- Job: in a folding ruler's centre joint, ties one wooden leg to the thick plate that turns on the pivot, and stops the joint when straight.
- Datum: pivot axis x 0, y 0; the leg runs toward −x, from y 0 to −12.7.
- Seat: flush in the outside face, in a 1 mm deep rebate ending at x −31.
- Flush 1.8 mm pins into the leg: x −16.5 and −26.7, y −3.3 and −8.6. Into the thick plate: (−8.9, −3.3) and (−4.9, −8.6).
- A 12.7 mm disc of the opposite plate turns about the datum in this plate's layer. Its straight shoulder, on x 0 when open, presses with 158 N.
- An edge strip fills y −11.9 to −12.7 beyond x −18.9.
- Scale: eighths and tenths, lines 4.2, 8.5 and 10.5 mm from the outer edge.
- Used in damp pockets; 20,000 a year.

The opposite disc needs room in this layer, so the corner at the pivot is hollowed to a radius of 6.65 mm, 0.3 mm clear. What remains of the end is a straight shoulder on x 0, which meets its opposite over about 5.3 mm: 158 N on 1 mm sheet is 30 MPa.

I make it from C260 brass, blanked and pierced, with countersinks and marks cut afterwards. Six pin holes are countersunk 0.3 mm deep, which leaves 0.7 mm of straight hole. The narrowest metal between a pin head and the hollow is 1.6 mm.

The square far end butts on the wood, so the plate can push against it when the leg is bent. Past x −18.5 the outer edge steps in to leave 0.1 mm beside the strip. Marks are 0.15 mm deep.

The part in CadQuery (millimetres):

```python
"""Lower hollow plate."""

import math

import cadquery as cq

INCH = 25.4
LEG = 6 * INCH
WIDTH = INCH / 2
FIT = 0.1  # beside the edge strip; the far end butts on the wood
CORNER = 0.4  # radius on blanked outlines
STRIP = 0.8
WOOD = WIDTH - STRIP
DISC = WIDTH
PLATE, PLATE_L = 1, 31
LAP = 18.5  # from the shoulder to the step that makes room for the edge strip
PLATE_GAP = 0.3
FACE_PIN = 1.8
FACE_SINK = 0.3
PIN_ROWS = (3.3, 8.6)
TONGUE_PINS = [(x, y) for x in (-16.5, -26.7) for y in PIN_ROWS]  # between the tenths
TAIL_PINS = [(-8.9, PIN_ROWS[0]), (-4.9, PIN_ROWS[1])]
GAUGE = (4.2, 8.5, 10.5)
LONG = 11.3
HALVES = [(1, 1, 0, LONG), (1 / 2, 1, 0, 7)]
EIGHTHS = HALVES + [(1 / 4, 1 / 2, 0, 4.8), (1 / 8, 1 / 4, 0, GAUGE[0])]
TENTHS = [(1 / 10, 1 / 10, *GAUGE[1:]), (1 / 2, 1, GAUGE[2], LONG)]
WOOD_MARK, BRASS_MARK = 0.25, 0.15  # depth of the 60 degree vee cuts


def ticks(row, far):
    """The x of each tick of a row, from the shoulder to far off it."""
    first, pitch, count = row[0] * INCH, row[1] * INCH, round(LEG / INCH / row[1])
    return [-first - n * pitch for n in range(count) if first + n * pitch < far - WOOD_MARK]


# The outline, with a hollow that clears the disc and a step for the edge strip
hollow = DISC / 2 + PLATE_GAP
plate = (
    cq.Workplane("XY")
    .workplane(offset=-PLATE / 2)
    .moveTo(-hollow, 0)
    .lineTo(-PLATE_L, 0)
    .lineTo(-PLATE_L, FIT - WOOD)
    .lineTo(-LAP, FIT - WOOD)
    .lineTo(-LAP, -WIDTH)
    .lineTo(0, -WIDTH)
    .lineTo(0, -hollow)
    .threePointArc((-hollow * math.sqrt(0.5), -hollow * math.sqrt(0.5)), (-hollow, 0))
    .close()
    .extrude(PLATE)
    .edges("|Z")
    .fillet(CORNER)
)

# Pin holes, countersunk in the lower face, where the workplane's y runs towards -y
plate = (
    plate.faces("<Z")
    .workplane(origin=(0, 0, 0))
    .pushPoints(TONGUE_PINS + TAIL_PINS)
    .cskHole(FACE_PIN, FACE_PIN + 2 * FACE_SINK, 90)
)

# The scale on the lower face: gauge lines along the plate, then the rows of ticks
plate = plate.cut(
    cq.Workplane("ZY")
    .pushPoints([(-PLATE / 2, line - WIDTH) for line in GAUGE])
    .polygon(3, 2 * BRASS_MARK)
    .extrude(PLATE_L)
)
for row in EIGHTHS + TENTHS:
    plate = plate.cut(
        cq.Workplane("ZX")
        .workplane(offset=row[2] - WIDTH)
        .pushPoints([(-PLATE / 2, x) for x in ticks(row, PLATE_L)])
        .polygon(3, 2 * BRASS_MARK)
        .extrude(row[3] - row[2])
    )

result = plate
```
